Dark trim for the left side of a toy tank's hull, with a raised crest and two dummy gun barrels. It goes in from below, before the hull closes. Millimetres: x forward, y left of the middle, z above the floor.

- Hull windows at z 62: y 40.9 to 50.1; x −51.6 to −17.7, −8.9 to 8.5, and 17.3 to 49.6. They narrow upward by 3.2° a side and end at z 71.5.
- The front window reaches in to y 27.3 ahead of x 43.4. Barrel slots, y 28.2–34.0 and 39.2–45.0 at z 68.6 and 0.4 wider a side at z 62, run on to x 62.2.
- The crest's slot rises to z 80.6, y 42.0 to 47.5 at its top.
- Hull straps cross the outside between the windows.
- Two 3.0 bores, 5 deep, open downward at z 63.5: (−44, 36) and (31, 36).
- Chassis ledges reach z 61.8 at x −21.5 and 20, y 40.6 to 42.5.
- 100,000 a year.

Three windows could take three loose pieces, but one piece is quicker to fit and cannot be mixed up. The bars are therefore joined by a web that passes behind the hull's straps.

It is injection moulded in ABS, hollow from below with walls of 1.2 to 1.3 mm, so the mould parts flat along the lower edge. The bars taper by 3.2° like the windows, which lets them enter easily and sit with about 0.1 clearance at the foot.

Two tabs reach inward under the hull's bores. Each carries a peg 3.06 across and 4.5 long, with a lead-in. The 0.06 interference only has to hold the rail while the hull is handled. Afterwards the chassis ledges lie 0.2 below its lower edge and shut it in, so it needs no screw. The crest and barrels rise from the same hollow form.

The part in FreeCAD (millimetres):

```python
"""Left rail."""

import math
import FreeCAD as App
import Part
from FreeCAD import Vector

WALL, DRAFT, CORE_DRAFT, SHUT_DRAFT = 1.5, 1.2, 0.6, 3.2  # the last to match the hull's windows, where the halves of the hull's mould shut on each other
SKIN = 1.2  # the faceted and curved outer walls
LEAD_IN = 0.3
PEG_D, PEG_L, PEG_TIGHT = 3, 4.5, 0.06
RAIL_LOW, RAIL_TOP, RAIL_IN, RAIL_OUT = 62, 71.3, 41, 50
RAIL_BARS = [(-51.5, -17.8), (-8.8, 8.4), (17.4, 49.5)]
RAIL_CREST, RAIL_CREST_Y = [(-8.6, RAIL_LOW), (8.2, RAIL_LOW), (7.5, 75.5), (4.4, 80.4), (-4.8, 80.4), (-7.9, 75.5)], (42.2, 47.3)
RAIL_NOSE = (43.5, 27.4)  # from x, in to y
RAIL_GUNS, RAIL_GUN = [(28.4, 33.8), (39.4, 44.8)], [(46, RAIL_LOW), (62, RAIL_LOW), (61.8, 65.2), (59.6, 68), (46.2, 68.6)]
RAIL_PEGS = [(-44, 36), (31, 36)]


def inset(outline, by):
    """The outline with every edge moved inward."""
    p, n = [complex(*q) for q in outline], len(outline)
    way = lambda i, j: (p[j % n] - p[i % n]) / abs(p[j % n] - p[i % n])
    inward = 1j if sum((p[i - 1].conjugate() * p[i]).imag for i in range(n)) > 0 else -1j
    moved = []
    for i in range(n):
        before, after = way(i - 1, i), way(i, i + 1)
        spot = p[i] + by * inward * (before + after) / (1 + (before.conjugate() * after).real)
        moved.append((spot.real, spot.imag))
    return moved


def flat_face(points):
    """The flat face inside a closed run of points."""
    return Part.Face(Part.makePolygon(points + points[:1]))


def lofted(*rings):
    """A solid with flat sides through rings of points."""
    faces = [flat_face(rings[0]), flat_face(rings[-1])]
    for a, b in zip(rings, rings[1:]):
        faces += [flat_face([a[i - 1], a[i], b[i], b[i - 1]]) for i in range(len(a))]
    solid = Part.Solid(Part.Shell(faces))
    if solid.Volume < 0:
        solid.reverse()
    return solid


def prism(outline, start, end, draft=DRAFT, bevel=0):
    """The outline drawn from start to end, narrowing by the draft, with a bevel round its far edge."""
    lean, edge = math.tan(math.radians(draft)), end - math.copysign(bevel, end - start)
    levels = [(start, outline), (edge, inset(outline, lean * abs(edge - start)))]
    if bevel:
        levels.append((end, inset(levels[1][1], bevel)))
    return lofted(*[[Vector(x, y, height) for x, y in ring] for height, ring in levels])


def box(x0, x1, y0, y1):
    return [(x0, y0), (x1, y0), (x1, y1), (x0, y1)]


def pad(x0, x1, y0, y1, start, end, draft=DRAFT, bevel=0):
    return prism(box(x0, x1, y0, y1), start, end, draft, bevel)


def rib(profile, y0, y1, thinnest, draft=CORE_DRAFT):
    """A side profile drawn from y0 to y1 at the height where it is thinnest, and thicker by the draft away from there."""
    lean = math.tan(math.radians(draft))
    return lofted([Vector(x, y0 - lean * abs(z - thinnest), z) for x, z in profile],
                  [Vector(x, y1 + lean * abs(z - thinnest), z) for x, z in profile])


def peg(x, y, d, tip, root):
    """A straight peg with a lead-in at its tip."""
    shank = Part.makeCylinder(d / 2, tip - LEAD_IN - root, Vector(x, y, root))
    return shank.fuse(Part.makeCone(d / 2, d / 2 - LEAD_IN, LEAD_IN, Vector(x, y, tip - LEAD_IN)))


def rail_form(wall=0):
    """The bars of the left rail; with a wall their hollows, with less than none their windows in the hull."""
    low, top = RAIL_LOW - (2 if wall else 0), RAIL_TOP - wall
    open_below = lambda profile: [(x, low if k < 2 else z) for k, (x, z) in enumerate(inset(profile, wall))]
    parts = []
    for x0, x1 in RAIL_BARS[:2]:
        parts.append(prism(inset(box(x0, x1, RAIL_IN, RAIL_OUT), wall), low, top, SHUT_DRAFT, 0.5))
    (x0, x1), (nose_x, nose_y) = RAIL_BARS[2], RAIL_NOSE
    nosed = [(x0, RAIL_OUT), (x0, RAIL_IN), (nose_x, RAIL_IN), (nose_x, nose_y), (x1, nose_y), (x1, RAIL_OUT)]
    parts.append(prism(inset(nosed, wall), low, top, SHUT_DRAFT, 0.5))
    parts.append(rib(open_below(RAIL_CREST), RAIL_CREST_Y[0] + wall, RAIL_CREST_Y[1] - wall, RAIL_CREST[3][1], SHUT_DRAFT))
    for y0, y1 in RAIL_GUNS:
        parts.append(rib(open_below(RAIL_GUN), y0 + wall, y1 - wall, RAIL_GUN[-1][1], SHUT_DRAFT))
    return parts[0].multiFuse(parts[1:]).removeSplitter()


def make_left_rail():
    """Its pegs are pressed into the hull from below; ledges on the chassis then shut it in."""
    added = [pad(RAIL_BARS[0][1] - 1, RAIL_BARS[2][0] + 1, RAIL_IN, RAIL_IN + SKIN + 0.6, RAIL_LOW, RAIL_TOP - 1, SHUT_DRAFT)]  # web behind the straps
    for x, y in RAIL_PEGS:
        added.append(pad(x - 4, x + 4, y - 4, RAIL_IN + 1, RAIL_LOW, RAIL_LOW + WALL))
    rail = rail_form().multiFuse(added).removeSplitter()
    rail = rail.cut(rail_form(SKIN))
    pegs = [peg(x, y, PEG_D + PEG_TIGHT, RAIL_LOW + WALL + PEG_L, RAIL_LOW + WALL) for x, y in RAIL_PEGS]
    return rail.multiFuse(pegs).removeSplitter()


result = make_left_rail()
Part.show(result)
```
